Cooling air for a spindle motor comes from a fan on the tail of its shaft, at up to 24,000 rpm, clockwise seen from the tail. It draws air in along the axis and throws it outward. Distances are in mm from the last bearing's face, towards the tail.

- Shaft: seat 13.995 across, up to 7; then M12 thread from 8.5. A nut 20 across and 7 long clamps the fan against the bearing's inner ring, 20.4 across; a 17 mm socket turns it.
- Fixed plastic lid: bore 20.6 from 1.5 to 3.5, then a collar, bore 24.6 and 28 outside, to 5.5. Screw heads reach 5.2 on radius 22. Dust must not get past it.
- The fan may sit up to 0.7 closer to the lid than nominal.
- Grille: from 19.6; side room to radius 28.

Wood and metal dust; 5,000 a year.

The hub is clamped between steel faces and must stay tight, which rules out a plastic that creeps. A380 is die-cast with its blades; the bore, labyrinth and bearing face are then turned in one chucking. The face under the nut is turned next, on a 14 mm mandrel, parallel to the bearing face within 0.01 mm, because a slanted one would bend the shaft's tail.

The hub steps from 20 to 24 mm and runs 0.3 mm inside the lid's bore and collar. Axial gaps are 1 mm, which covers the 0.7 mm that the fan may shift. The 52 mm disc roofs the collar and flings dust away. At 9 mm long, the hub ends just past the start of the thread.

Seven blades, 9 mm high, lean back 15 degrees. They start at about 13 mm radius and so leave a 26 mm eye, where the nut and its socket fit. Each weighs about 0.53 g and pulls outward with 0.00053 x 2,513² x 0.019 = 64 N. The 2.2 mm root with its 0.6 mm fillet takes that. The blades thin towards their tips with 2 degrees of draft.

The fan weighs about 18 g. If its centre of mass sits 0.05 mm off the axis, it pulls at the shaft with 0.018 x 2,513² x 0.00005 = 5.7 N, once a turn. Each fan is therefore balanced on a mandrel after turning, to 0.1 g mm, which leaves 0.6 N, by sinking flat-bottomed spots up to 1 mm deep with an end mill into the disc's lid side near the rim. The 0.005 mm of play on the shaft's seat can add 0.3 N. Two spots 3 mm across, side by side at 23.5 mm radius, take away 2 x 0.019 g x 23.5 = 0.9 g mm, which is what the 0.05 mm makes, and leave half the disc's 2 mm under them.

CAD program (build123d, mm):

```python
"""Fan."""

from build123d import *

SLEEVE_D = 20
FAN_BORE = 14
STEP_X = 4.5
STEP_D = 24
DISC_X = 6.5
FAN_HUB_L = 9
FAN_D, FAN_T, FAN_H, FAN_EYE, BLADES, BLADE_T, BLADE_LEAN, FAN_DRAFT = 52, 2, 17.5, 26, 7, 2.2, 15, 2
FAN_HUB = [(0, SLEEVE_D), (STEP_X, SLEEVE_D), (STEP_X, STEP_D), (DISC_X, STEP_D)]
FAN_DISC = [(DISC_X, FAN_D), (DISC_X + FAN_T, FAN_D), (DISC_X + FAN_T, SLEEVE_D + 2), (FAN_HUB_L, SLEEVE_D + 1)]


def section(outside, inside):
    """Half section of a turned piece."""
    return Face(Wire.make_polygon([(x, d / 2) for x, d in dict.fromkeys([*outside, *inside[::-1]])]))


def plain(d, start, end):
    return [(start, d), (end, d)]


def across(x):
    return Plane.YZ.offset(x)


with BuildPart() as fan:
    revolve(section(FAN_HUB + FAN_DISC, plain(FAN_BORE, 0, FAN_HUB_L)), Axis.X)  # balancing spots differ from fan to fan and aren't drawn
    with BuildSketch(across(DISC_X + FAN_T)), PolarLocations((FAN_D + FAN_EYE) / 4 - 0.5, BLADES):
        SlotOverall((FAN_D - FAN_EYE) / 2 - 1, BLADE_T, rotation=BLADE_LEAN)
    extrude(amount=FAN_H - DISC_X - FAN_T, taper=FAN_DRAFT)
    fillet(fan.edges(Select.LAST).group_by(Axis.X)[0], 0.6)

result = fan.part
```
